A robot's thigh begins as a fork round the hip servo. One prong is driven; yours is the other, which only pivots. Measure x from the lift axis along the thigh, and y from the thigh's middle plane.

- At x = 0: a flanged bearing, 10 mm outside, 4 mm wide, flange 11.6 × 0.8 mm. The flange lies on the prong's inner face, at y = 23.6 mm, and the bearing must not come out toward the outside.
- At x = 36: a spacer with an M3 thread, its end at y = 17.5 mm.
- At x = 65.5: the thigh's beam begins with a shoulder. It takes two M3 screws at x = 61, 4 mm above and below the middle, on a face at y = 17.5 mm.

As the joint turns, the corners of the hip servo's bracket sweep 17 mm round the lift axis beside your prong. When the swing joint stalls, about 55 N pulls or pushes along the prong. Make 12 a year, light and easy to replace.

The two ends lie 6.1 mm apart sideways, so the plate needs a joggle. It is laser cut from 2 mm 5052, which bends round a 2 mm inside radius, and then joggled at 35°. The bend starts at x = 18, past the sweep of the servo's bracket.

With 55 N acting 6.1 mm off line, the bending is about 336 N mm. Even if all of it reaches the 9 mm lightening hole, where 7 × 2 mm of the blade is left, that gives 72 MPa, well below the alloy's yield.

A 23 mm round eye surrounds the bearing and runs into the 16 mm blade with 15 mm radii. The seat is cut small, then reamed to 9.99 mm for a press fit. A 0.3 mm chamfer on the inner face leads the bearing in, and its flange stops it from passing outward.

The blade's square end butts on the beam's shoulder, so the screws need not locate it. One 9 mm hole at x = 46.5 saves weight.

The part in CadQuery (millimetres):

```python
"""Hip idler plate."""

from math import radians, tan
import cadquery as cq

THIGH = 148  # lift axis to knee
PLATE = 2
M3_CLEAR = 3.4
BREAK = 0.3  # chamfer that leads the bearing into its seat
HORN_TOP = 16.6
BEARING_D = 10
BEARING_FLANGE = 0.8
BEARING_SEAT_D = BEARING_D - 0.01  # reamed 10 N7; the flange keeps the bearing in it
PIN_SHOULDER = 0.6  # stands out of the cage's wall
IDLER_GAP = PIN_SHOULDER + BEARING_FLANGE
CAGE_BACK = 29.2
FORK = HORN_TOP + CAGE_BACK + IDLER_GAP  # between the thigh's plates
PLATE_EYE, PLATE_H, PLATE_NECK = 23, 16, 15  # round end, height, and where the two meet
LADDER = 35  # between the hip plates beyond their joggle
JOGGLE_X, JOGGLE_ANGLE = 18, 35
SPACER_X = 36
HIP_PLATE_HOLES, HIP_PLATE_HOLE_D = (46.5,), 9
BEAM_FROM = 65.5
BEAM_SCREW_IN, BEAM_SCREW_Z = 4.5, 4  # from the shoulder; above and below the middle


def plate_outline(length):
    """A thigh plate seen from the side: a round eye on the joint's axis and a straight blade along +x."""
    return (
        cq.Workplane("XZ")
        .circle(PLATE_EYE / 2)
        .extrude(-FORK)
        .union(cq.Workplane("XY").box(length, FORK, PLATE_H, centered=(False, False, True)))
        .edges("|Y and (not >X)")
        .fillet(PLATE_NECK)
        .edges("|Y and >X")
        .fillet(1)
    )


wide, narrow, angle = (FORK + PLATE) / 2, (LADDER + PLATE) / 2, radians(JOGGLE_ANGLE)
knee = JOGGLE_X + 1.5 * PLATE * tan(angle / 2)
foot = knee + (wide - narrow) / tan(angle)

# The edge view of a strip bent along its middle line, with inside radii of one thickness
half = PLATE / 2
mitre = half * tan(angle / 2)
inner_knee, outer_knee = (knee - mitre, wide - half), (knee + mitre, wide + half)
inner_foot, outer_foot = (foot + mitre, narrow + half), (foot - mitre, narrow - half)

strip = (
    cq.Workplane("XY")
    .polyline([
        (-PLATE_EYE, wide + half), outer_knee, inner_foot, (THIGH, narrow + half),
        (THIGH, narrow - half), outer_foot, inner_knee, (-PLATE_EYE, wide - half),
    ])
    .close()
    .extrude(PLATE_EYE, both=True)
)
for (x, y), radius in [
    (inner_knee, PLATE),
    (outer_knee, 2 * PLATE),
    (inner_foot, PLATE),
    (outer_foot, 2 * PLATE),
]:
    strip = strip.edges(cq.selectors.NearestToPointSelector((x, y, 0))).fillet(radius)

plate = strip.intersect(plate_outline(BEAM_FROM))

# Bearing seat, entered from the inner face
plate = (
    plate.copyWorkplane(cq.Workplane("XZ", origin=(0, FORK / 2, 0)))
    .pushPoints([(0, 0)])
    .cskHole(BEARING_SEAT_D, BEARING_SEAT_D + 2 * BREAK, 90)
)

# Spacer and beam screws, then the large holes
screw_x = BEAM_FROM - BEAM_SCREW_IN
result = (
    plate.copyWorkplane(cq.Workplane("XZ"))
    .pushPoints([(SPACER_X, 0), (screw_x, BEAM_SCREW_Z), (screw_x, -BEAM_SCREW_Z)])
    .hole(M3_CLEAR)
    .copyWorkplane(cq.Workplane("XZ"))
    .pushPoints([(x, 0) for x in HIP_PLATE_HOLES])
    .hole(HIP_PLATE_HOLE_D)
)
```
